- Holds the live copper core of a 500 A torch neck inside its steel outer tube, and keeps the two apart.
- Datum: the rear end of the outer tube.
- Outer tube: 18.5 mm outside, bored to 16.5 mm for 30.5 mm ahead of the datum, with a 0.3 mm chamfer at the mouth.
- Core: a water-cooled copper tube of 13.93 mm that runs right through.
- Connection block: brass, live, fixed on the core; its front face must come to rest 6.5 mm behind the datum.
- Load: the hoses drag on the block with 100 N, sideways, downward or rearward, 31.5 mm behind the datum.
- It goes on from the core's front end, before the tube.
- 500 a year, in a workshop with metal dust.

Drag on the hoses tries to pull the core out and to tilt it, so the insulator needs length. Its 16.4 mm shank fills the socket over 30 mm and is bonded inside and outside with 0.1 mm of play. A 100 N pull gives less than 0.1 MPa in the bond, and the tilting moment of 3.2 N m is spread over the whole 30 mm.

Phenolic laminate is stiff, insulates and bonds well. The wall is only 1.2 mm, and at this volume it is turned, with no mould to pay for.

Behind the shank a 17.5 mm flange, 3.5 mm thick, stops on the tube's end. On one side it runs on for another 3 mm as a lug, milled free, which touches the block. Flange and lug together make the 6.5 mm, so the core's place needs no measuring. The flange overlaps the tube's flat end by only 0.2 mm a side, so the chamfer there must stay small.

The part in CadQuery (millimetres):

```python
"""Rear insulator. z runs rearward from the shank's front end; the datum, the outer tube's rear end, lies at z = 30."""

import math
import cadquery as cq

EDGE = 0.3
LEAD_IN = 0.5
BRAZE_PLAY = 0.1  # on the diameter of every brazed or bonded socket
JACKET_STOCK_D = 14.287
JACKET_STOCK_WALL = 0.6
CONDUCTOR_D = 12.7
JACKET_STOCK_BORE = JACKET_STOCK_D - 2 * JACKET_STOCK_WALL
JACKET_D = round(math.sqrt(CONDUCTOR_D**2 + JACKET_STOCK_D**2 - JACKET_STOCK_BORE**2), 2)  # the core's outside: a copper jacket, pressed tight on the conductor
JACKET_SOCKET = JACKET_D + BRAZE_PLAY
REAR_FLANGE = 3.5
JACKET_PROUD = 3
REAR_FLANGE_D = 17.5
REAR_SHANK = 30  # bonded inside and outside
REAR_SOCKET = 16.5
REAR_LUG_Y = 6  # beyond this y, the flange runs on to the block and sets the core's place
REAR_LENGTH, REAR_SHANK_D = REAR_SHANK + REAR_FLANGE + JACKET_PROUD, REAR_SOCKET - BRAZE_PLAY
REAR_OUTSIDE = [(REAR_SHANK_D - 2 * EDGE, 0), (REAR_SHANK_D, EDGE), (REAR_SHANK_D, REAR_SHANK), (REAR_FLANGE_D, REAR_SHANK), (REAR_FLANGE_D, REAR_LENGTH)]
REAR_INSIDE = [(JACKET_SOCKET, 0), (JACKET_SOCKET, REAR_LENGTH - LEAD_IN), (JACKET_SOCKET + 2 * LEAD_IN, REAR_LENGTH)]


def half_section(profile):
    """The face between a profile and the z axis."""
    points = [(0, profile[0][1]), *[(d / 2, z) for d, z in profile], (0, profile[-1][1])]
    return cq.Workplane("XZ").polyline(points).close()


beside_lug = (
    cq.Workplane("XY")
    .box(2 * REAR_FLANGE_D, REAR_FLANGE_D, JACKET_PROUD, centered=(True, False, False))
    .translate((0, REAR_LUG_Y - REAR_FLANGE_D, REAR_LENGTH - JACKET_PROUD))
)

insulator = (
    half_section(REAR_OUTSIDE)
    .revolve(360, (0, 0), (0, 1))
    .cut(half_section(REAR_INSIDE).revolve(360, (0, 0), (0, 1)))
    .cut(beside_lug)
)

result = insulator
```
